- Brings the light of a status lamp from a circuit board to the front of a metal panel.
- Heights from the board's front face, in mm.
- Light source: a red and a green LED side by side on the board, within a circle of 4, up to 1.3 high.
- Panel: from 12 to 13.2 high, with a 3.4 hole on the same axis.
- The board is 1.6 thick and has two 1.4 holes, 3 to either side of the axis.
- Board and panel are screwed together after the part is in place; nothing else may be needed to keep it there.
- No load beyond a fingertip at the panel.
- 10,000 a year.

Clear polycarbonate, moulded in one piece, carries the light and stands a fingertip.

The foot is 7.2 mm across with a hollow 1.6 mm high and 4.4 mm wide at its roof, which covers both LEDs without touching them. Red and green therefore enter the same shaft and show at the same spot.

The shaft tapers to 4 mm and ends in a shoulder 11.8 mm above the board. The shoulder is wider than the panel's 3.4 mm hole, so panel and board shut the part in and it needs no glue or clip. The panel begins at 12 mm, which leaves a gap of 0.2 mm. Without it, 0.06 mm of paint on the panel or a shaft moulded 0.1 mm long would bow the board as the screws are tightened; together they take up 0.16 mm.

A 3 mm tip passes through the hole with 0.2 mm clearance and stands 0.35 mm proud, or 0.55 mm when the part lies against the panel. Its chamfered edge helps it find the hole when the panel goes on.

Two pegs of about 1.1 mm drop into the board's holes and keep the hollow centred over the LEDs.

CAD program (OpenSCAD, mm):

```openscad
// Light pipe. Stands on two pegs over the red and green LEDs; its shoulder lies behind the faceplate.

$fn = 96;

T = 1.2;
LAMP_D = 3;
LAMP_PEGS = [[0, 3], [0, -3]];
POST_H = 12;
LAMP_GAP = 0.2;  // from shoulder to faceplate, for paint and a long shaft
BOARD_T = 1.6;

r = LAMP_D / 2;
foot = 3.5;
eps = 0.01;

module pipe() {
    rotate_extrude()
        polygon([
            [0, 1.6], [2.2, 1.6], [2.3, 0], [3.6, 0], [3.5, foot], [2.15, foot],
            [2, POST_H - LAMP_GAP], [r, POST_H - LAMP_GAP], [r - 0.05, POST_H + T],
            [r - 0.4, POST_H + T + 0.35], [0, POST_H + T + 0.35],
        ]);
}

module peg() {
    cylinder(h = BOARD_T + eps, r1 = 0.55, r2 = 0.58);
}

union() {
    pipe();
    for (p = LAMP_PEGS)
        translate([p[0], p[1], -BOARD_T])
            peg();
}
```
